- First-stage rotor and main shaft of a vane vacuum pump.
- Datum: middle of its chamber, plus toward the motor.
- Chamber: 74 long, bore 88, centred 5.96 off the shaft. Gap at the nearest line 0.04, total end play 0.07.
- Two opposed vanes, 7.9 thick and 25 high, slide out by 12. Two springs, 4.5 wide, at ±20, press them apart.
- Bushes: bore 20 from 37.5 to 60.5 on both sides, with oil drains at ±44; bore 18 from 83.5 to 99.5.
- Carried parts: second rotor, bore 18, 61 to 83, key 6 × 14; oil gear at 103, on a 4 mm pin; coupling, bore 16, 117 to 142, key 5 × 20.
- Seal: for an 18 shaft, lip at 111, pushed on from the motor end.
- Load: 4.2 N·m at 1,720 rpm; gas pushes sideways with up to 844 N (1.5 bar on 76 × 74).
- Oil up to 90 °C; 2,400 a year.

The 0.04 gap decides the design. Rotor and shaft are one piece of 42CrMo4, turned, slotted, nitrided and then ground, so the 76 body and its journals share one axis. The journals are 19.95 in bores of 20: the rotor can shift by 0.025, and 0.015 of the gap remains.

The slots are 8 wide and end 12.5 from the axis. That is outside the journals, so the cutter runs out at both ends without touching them. The spring holes, 4.8 wide, go straight through the core, so each spring presses on both vanes.

Toward the motor the shaft steps down from 19.95 to about 18 and then 16, so second rotor, gear and coupling slide on from that end. A cone 3 long leads the seal's lip up from 16. Over the coupling's keyway 13 mm of shaft remains: 16 × 4,200 / (π × 13³) = 10 MPa.

Grooves 3 wide at ±44 collect the bushes' oil for the drains.

The part in OpenSCAD (millimetres):

```openscad
// Long rotor. In one piece with the shaft.

$fn = 96;
eps = 0.01;

PLAY = 0.05;
GROOVE_W = 3.3;
ROTOR_D = 76;
LONG = 74;
SHORT = 22;
MIDDLE = 24;
END_PLAY = 0.07;
FRONT_T = 23;
SET_BACK = 0.5;
JOURNAL = 20;
SHAFT_D = 18;
HUB_SEAT = 16;
SHAFT_END = 36;
BUSH_DRAIN = 7;
OIL_HOLE = 3;
OIL_RING_H = 1;
VANE_T = 8;
SLOT_FLOOR = 12.5;
SPRING_HOLE = 4.8;
SPRING_LEAD = 5.5;
SPRING_SPAN = 40;
GEAR_T = 6;
DRIVE_PIN = 4;
ROTOR_KEY = [6, 14, 3.5];  // width, length, depth
PUMP_KEY = [5, 20, 3];
HUB_L = 25;
CHAMFER = 0.5;

SHAFT_ZERO = LONG / 2 + MIDDLE + SHORT + FRONT_T;
SHORT_Z = LONG / 2 + MIDDLE + SHORT / 2;
PIN_Z = SHAFT_ZERO - GEAR_T / 2;
PIN_HOLE = DRIVE_PIN + 0.03;
PIN_DEPTH = 3.5;
KEY_Z = SHAFT_ZERO + SHAFT_END - HUB_L / 2;
HUB_Z = SHAFT_ZERO + SHAFT_END - HUB_L;
TAIL_Z = SET_BACK - LONG / 2 - MIDDLE;
DRAIN_RINGS = [for (side = [-1, 1]) side * (LONG / 2 + BUSH_DRAIN) - OIL_HOLE / 2];
springs = [-SPRING_SPAN / 2, SPRING_SPAN / 2];

// Points (r, z), turned about z.
SHAFT = [
    [0, TAIL_Z],
    [(JOURNAL - PLAY) / 2 - CHAMFER, TAIL_Z],
    [(JOURNAL - PLAY) / 2, TAIL_Z + CHAMFER],
    [(JOURNAL - PLAY) / 2, SHORT_Z - SHORT / 2],
    [(SHAFT_D - 0.01) / 2, SHORT_Z - SHORT / 2],
    [(SHAFT_D - 0.01) / 2, SHORT_Z + SHORT / 2 - 1],
    [(SHAFT_D - PLAY) / 2, SHORT_Z + SHORT / 2 - 1],
    [(SHAFT_D - PLAY) / 2, HUB_Z - 3],
    [HUB_SEAT / 2, HUB_Z],  // the cone leads the seal's lip on
    [HUB_SEAT / 2, HUB_Z + HUB_L - CHAMFER],
    [HUB_SEAT / 2 - CHAMFER, HUB_Z + HUB_L],
    [0, HUB_Z + HUB_L]
];

module keyway(seat, size, z) {
    translate([0, seat / 2 + eps, z])
        rotate([90, 0, 0])
            linear_extrude(size[2] + eps)
                hull()
                    for (side = [-1, 1])
                        translate([0, side * (size[1] - size[0]) / 2])
                            circle(d = size[0]);
}

module ring_groove(z, d, depth) {
    translate([0, 0, z])
        linear_extrude(depth)
            difference() {
                circle(d / 2 + GROOVE_W);
                circle(d / 2);
            }
}

// About its middle, with two vane slots.
module rotor_body(length) {
    difference() {
        cylinder(d = ROTOR_D, h = length - END_PLAY, center = true, $fn = 192);
        for (side = [-1, 1])
            translate([side * (SLOT_FLOOR + ROTOR_D / 2), 0, 0])
                cube([ROTOR_D, VANE_T, 2 * length], center = true);
    }
}

// Through hole between the slot floors, with a 45 degree lead at each end.
module spring_hole(z) {
    translate([0, 0, z]) {
        rotate([0, 90, 0])
            cylinder(d = SPRING_HOLE, h = 2 * (SLOT_FLOOR + eps), center = true);
        for (side = [-1, 1])
            translate([side * (SLOT_FLOOR + eps), 0, 0])
                rotate([0, -side * 90, 0])
                    cylinder(r1 = SPRING_LEAD / 2 + eps, r2 = SPRING_LEAD / 2 - 1, h = 1 + eps);
    }
}

difference() {
    union() {
        rotate_extrude() polygon(SHAFT);
        rotor_body(LONG);
    }
    for (z = DRAIN_RINGS)
        ring_groove(z, JOURNAL - 2 * OIL_RING_H, OIL_HOLE);
    for (z = springs)
        spring_hole(z);
    keyway(SHAFT_D, ROTOR_KEY, SHORT_Z);
    keyway(HUB_SEAT, PUMP_KEY, KEY_Z);
    // the pin slips in, and the gear keeps it there
    translate([0, SHAFT_D / 2 + eps, PIN_Z])
        rotate([90, 0, 0])
            cylinder(d = PIN_HOLE, h = PIN_DEPTH + eps);
}
```
